- Keeps cables apart from the greased gears in a robot's hollow forearm joint. It turns with the forearm.
- Datum: the front face of the reducer's output; distances run rearward.
- It sits in the output's 58.2 mm bore, from 0 to 21 mm. The forearm, screwed to the datum face, has a recess 70.2 mm across and 3 mm deep there. The forearm must always bear on the reducer itself.
- A gear with a 60 mm bore spins round the sleeve at 1,220 rpm, from 105 to 115 mm.
- A fixed shaft seal, 58 × 72 × 8 mm, runs on it from 141 to 149 mm.
- A fixed cable guide, 51 mm across, lies inside; its flange begins at 154 mm.
- Up to 72 rpm, grease outside, no load to speak of.
- Yearly need: 1,500.

The neighbours leave a ring between 51 and 58.2 mm. An outside of 58 mm suits the seal and clears the spinning gear by 1 mm; a bore of 52 mm clears the guide by 0.5 mm. The wall is then 3 mm.

I turn it from C45 tube: steel gives the seal lip a smooth track that wears well enough at 72 rpm, and tube saves boring out a bar. The rear end stops at 152 mm, 3 mm past the seal and 2 mm short of the guide's flange. It is chamfered for the lip to slide on, 2 mm deep and 5 mm long, which brings the end down to the 54 mm or so that a 58 mm seal needs. A chamfer 0.6 mm deep would stop at 56.8 mm, and the lip could catch on the end and tear. The long one ends at 147 mm, still behind the lip. The rear chamfer in the bore is only 0.3 mm, which leaves a flat 0.7 mm wide on the end; at 1 mm the two would meet in a knife edge.

The front flange is 70 mm across and 2.8 mm thick in the 3 mm recess. The 0.2 mm left over is filled with sealant, so the sleeve never holds the forearm off the reducer.

A groove for a 2 mm O-ring lies 10 mm behind the datum, inside the output's bore, and keeps grease from creeping forward. It leaves 1.5 mm of wall.

The model, in build123d:

```python
"""J4 cable sleeve. The datum is at z = 246 (J4_FACE), and +Z points to the front."""

from build123d import *

UP = Location()
RIGHT = Plane.XZ.location


def oblong(u0, u1, v0, v1, radius=0):
    return (u0, v0, radius), (u1, v0, radius), (u1, v1, radius), (u0, v1, radius)


SLEEVE_FLANGE = 2.8
J4_FACE = 246
J4_SLEEVE_D = 58
J4_SLEEVE = ((26.3, 94), (J4_SLEEVE_D / 2 - 2, 94), (J4_SLEEVE_D / 2, 99), (J4_SLEEVE_D / 2, J4_FACE), (35, J4_FACE), (35, J4_FACE + SLEEVE_FLANGE), (27, J4_FACE + SLEEVE_FLANGE),
             (26, J4_FACE + SLEEVE_FLANGE - 1), (26, 94.3))
J4_SLEEVE_RING = 236


def sketch_of(outline):
    """A polygon of (u, v) or (u, v, corner radius)."""
    corners = [corner[:2] for corner in outline]
    clockwise = sum(a[0] * b[1] - a[1] * b[0] for a, b in zip(corners, corners[1:] + corners[:1])) < 0
    with BuildSketch() as sketch:
        Polygon(*corners[::-1 if clockwise else 1], align=None)
        for u, v, *radius in outline:
            if radius and radius[0]:
                fillet(sketch.vertices().sort_by_distance((u, v, 0))[0], radius[0])
    return sketch.sketch.face()


def turn(profile, frame=UP, mode=Mode.ADD):
    """Revolves an outline of (radius, level) about the frame's Z."""
    return revolve(frame * RIGHT * sketch_of(profile), Axis.Z.located(frame), mode=mode)


def ring_groove(d, level):
    """The groove for a 2 mm O-ring in a spigot of diameter d, ISO 3601-2."""
    turn(oblong(d / 2 - 1.5, d / 2 + 1, level - 1.5, level + 1.5), mode=Mode.SUBTRACT)


with BuildPart() as sleeve:
    turn(J4_SLEEVE)
    ring_groove(J4_SLEEVE_D, J4_SLEEVE_RING)

result = sleeve.part
```
